Fingers and dust must be kept out of a small belt drive that sits on an upright plate, 72.7 wide, 131.2 high and 8 thick. Measure from the plate's rear face and from the upper pulley's axis, which lies on the plate's centreline, 24.6 below its top edge. Both pulleys are 36 across, the second 75 below the first, and they and their shafts reach 30 forward. M3 threads in the plate's long edges lie 4.5 from the rear face, 5.5 and 93.5 below the axis, on both sides. In front, a swinging arm can pass as close as 44 from the rear face when its slide touches its end buffers, and 33.7 when it runs into them at full speed, for they then give 10.3. The cover comes off whenever the belt is set. It carries no load, stands in a dry hall, and is needed 50 times a year.

At 50 a year a folded box needs no tool of its own: steel DC01, 1.5 thick, laser cut, folded to an inside radius of 1.5 and painted. Outside it measures 76 × 135 × 32.5.

The depth follows from its neighbours. The lid's inner face is at 31, 1 in front of the shafts, and its outer face at 32.5 leaves the arm 11.5 where its slide touches the buffers. In a run into them at full speed 1.2 is left; a lid at 34 would be struck by 0.3. The screws go through the long side walls, so no head stands out towards the arm.

Inside, the box is 73 wide and 132 high. That leaves the plate 0.15 at each side, where the walls can spring over it, and 0.4 at top and bottom, where the shorter walls are stiffer.

The long walls run on past the folds and close the corners between the walls, with a 0.2 seam to the short walls, so nothing has to be welded. At each corner of the lid, though, the folds leave a notch 3 × 3 and 4 deep. No finger fits in, but dust would, so each notch is filled flush with polyurethane sealant after painting. The four holes are 3.4 across.

The part in OpenSCAD (millimetres):

```openscad
// Belt cover. y = 0 is the plate's rear face, and the front looks to -y; z = 0 lies 41.5 below the upper pulley's axis.

$fn = 96;

eps = 0.01;

clearance = 3.4;  // M3

// Case
half = 38;
low = -67;
top = 68;
depth = 32.5;
t = 1.5;
r = 1.5;
seam = 0.2;
screws = [36, -52];
screw_in = 4.5;

bend = r + t;
wall_y = bend + 1 - depth;


// From y0 up to y1, with its two lower corners rounded.
module trough(x0, x1, y0, y1, r) {
    hull() {
        for (x = [x0 + r, x1 - r])
            translate([x, y0 + r]) circle(r);
        translate([x0, y0 + r]) square([x1 - x0, y1 - y0 - r]);
    }
}


// Across the belt cover's lid and two of its walls.
module tray_section(low, high) {
    difference() {
        trough(low, high, -depth, 0, bend);
        trough(low + t, high - t, t - depth, eps, r);
    }
}


module wall(x0, x1, z0, z1) {
    translate([x0, wall_y, z0]) cube([x1 - x0, -wall_y, z1 - z0]);
}


module case_screws() {
    for (z = screws)
        translate([0, -screw_in, z])
            rotate([0, 90, 0])
                cylinder(d = clearance, h = 2 * (half + eps), center = true);
}


difference() {
    union() {
        translate([0, 0, low + bend])
            linear_extrude(top - low - 2 * bend)
                tray_section(-half, half);
        rotate([0, -90, 0])
            linear_extrude(2 * (half - bend), center = true)
                tray_section(low, top);

        // the long walls run on and close the corners behind the folds; sealant fills the notch left at each corner of the lid
        for (x = [-half, half - t])
            wall(x, x + t, low, top);
        for (z = [low, top - t])
            wall(t + seam - half, half - t - seam, z, z + t);
    }
    case_screws();
}
```
